A loose bridge presses a power line's conductor into the groove of a cast steel head. Take the head's flat face, midway between the bolts, as the datum.
- Bolts: two M8, 46 mm apart, with washers 14.8 mm across.
- Groove: 30 mm wide at the face and 9.5 mm deep.
- Conductors: 10 to 28 mm thick. The bolts allow the bridge to rise by about 13 mm.
- The head is 66 mm across; the bridge shouldn't stand past it.
- Clamping force: 12.5 kN in the middle, with both bolts at 10 Nm.
- The fitter must clear the groove without removing the bridge or a bolt.
- Rain and frost, -40 C at the lowest.
- 20,000 a year.

No single jaw covers 10 to 28 mm within 13 mm of rise, so the bridge has one on each side. One is a 14 mm radius, 6 mm deep, for 16 to 28 mm. Turned over, the hump on its back holds 10 to 16 mm.

It spans 46 mm between bolts, so the crown carries 6,250 N x 23 mm = 144 Nm. At 6.5 mm thick and about 30 wide, that is 670 MPa. Mild steel would yield, so it is C45, drop forged, hardened and tempered to a yield of about 1,000 MPa, and zinc flake coated. About 15 Nm on the bolts would still bend it.

One bolt hole is round, 9 mm. The other is a slot of the same width, curved about the first and open at the side, so the bridge swings aside on slack bolts, except over the thickest conductors. The outline is 64 x 32 mm with round ends, and the sides have 5 degrees of draft for the dies.

The model, in FreeCAD:

```python
"""Keeper."""

import math

import FreeCAD as App
import Part
from FreeCAD import Vector

BOLT_X = 23
KEEPER_L, KEEPER_W, KEEPER_T = 64, 32, 6
KEEPER_HOLE, KEEPER_SLOT = 9, 25  # one hole opens sideways, by so many degrees about the other
KEEPER_DRAFT, KEEPER_EDGE, KEEPER_FILLET = 5, 1.5, 3
HUMP_FOOT, HUMP_TOP, HUMP_H = 29, 13, 7.3
JAW_R, JAW_DEPTH = 14, 6
BACK_JAW_R, BACK_JAW_DEPTH = 9, 0.8  # for thin conductors


def keeper_strap(length, width):
    """The keeper's section, with a jaw on each side; its feet bear at z = 0."""
    def point(x, z):
        return Vector(x, -width / 2, z)

    top = -KEEPER_T - HUMP_H
    jaw = math.sqrt(JAW_R**2 - (JAW_R - JAW_DEPTH)**2)  # half the jaw's mouth
    back_jaw = math.sqrt(BACK_JAW_R**2 - (BACK_JAW_R - BACK_JAW_DEPTH)**2)
    right = [
        point(jaw, 0),
        point(length / 2, 0),
        point(length / 2, -KEEPER_T),
        point(HUMP_FOOT / 2, -KEEPER_T),
        point(HUMP_TOP / 2, top),
        point(back_jaw, top),
    ]
    left = [point(-p.x, p.z) for p in reversed(right)]
    edges = [Part.makeLine(a, b) for a, b in zip(right, right[1:])]
    edges.append(Part.Arc(right[-1], point(0, top + BACK_JAW_DEPTH), left[0]).toShape())
    edges += [Part.makeLine(a, b) for a, b in zip(left, left[1:])]
    edges.append(Part.Arc(left[-1], point(0, -JAW_DEPTH), right[0]).toShape())
    strap = Part.Face(Part.Wire(edges)).extrude(Vector(0, width, 0))

    # the long edges are centred on y = 0
    corners = [e for e in strap.Edges
               if abs(e.CenterOfMass.y) < 0.1 and abs(e.CenterOfMass.x) < BOLT_X]
    return strap.makeFillet(KEEPER_FILLET, corners)


def slot_outline(r, z):
    x = (KEEPER_L - KEEPER_W) / 2
    return Part.Wire([
        Part.makeLine(Vector(-x, -r, z), Vector(x, -r, z)),
        Part.Arc(Vector(x, -r, z), Vector(x + r, 0, z), Vector(x, r, z)).toShape(),
        Part.makeLine(Vector(x, r, z), Vector(-x, r, z)),
        Part.Arc(Vector(-x, r, z), Vector(-x - r, 0, z), Vector(-x, -r, z)).toShape(),
    ])


def keeper_forging():
    inset = KEEPER_W * math.tan(math.radians(KEEPER_DRAFT))
    forging = Part.makeLoft([
        slot_outline(KEEPER_W / 2 - inset, -KEEPER_W),
        slot_outline(KEEPER_W / 2, 0),
    ], True, True)
    forging = forging.common(keeper_strap(2 * KEEPER_L, 2 * KEEPER_W)).removeSplitter()
    rim = [e for e in forging.Edges
           if e.CenterOfMass.z < -KEEPER_T + 0.01 and e.BoundBox.XLength > 0.1]
    return forging.makeFillet(KEEPER_EDGE, rim)  # the back's rim


def swing(r, angle):
    """A point at a radius and angle about the round hole."""
    a = math.radians(angle)
    return Vector(BOLT_X + r * math.cos(a), r * math.sin(a), -KEEPER_W)


inner = 2 * BOLT_X - KEEPER_HOLE / 2
outer = 2 * BOLT_X + KEEPER_HOLE / 2
end = 180 + KEEPER_SLOT
side_slot = Part.Face(Part.Wire([
    Part.Arc(swing(outer, 180), swing(outer, 180 + KEEPER_SLOT / 2), swing(outer, end)).toShape(),
    Part.makeLine(swing(outer, end), swing(inner, end)),  # clear of the keeper's side
    Part.Arc(swing(inner, end), swing(inner, 180 + KEEPER_SLOT / 2), swing(inner, 180)).toShape(),
    Part.Arc(swing(inner, 180), Vector(-BOLT_X, KEEPER_HOLE / 2, -KEEPER_W), swing(outer, 180)).toShape(),
])).extrude(Vector(0, 0, 2 * KEEPER_W))
hole = Part.makeCylinder(KEEPER_HOLE / 2, 2 * KEEPER_W, Vector(BOLT_X, 0, -KEEPER_W))

keeper = keeper_forging().cut(side_slot).cut(hole)

result = keeper
Part.show(result)
```
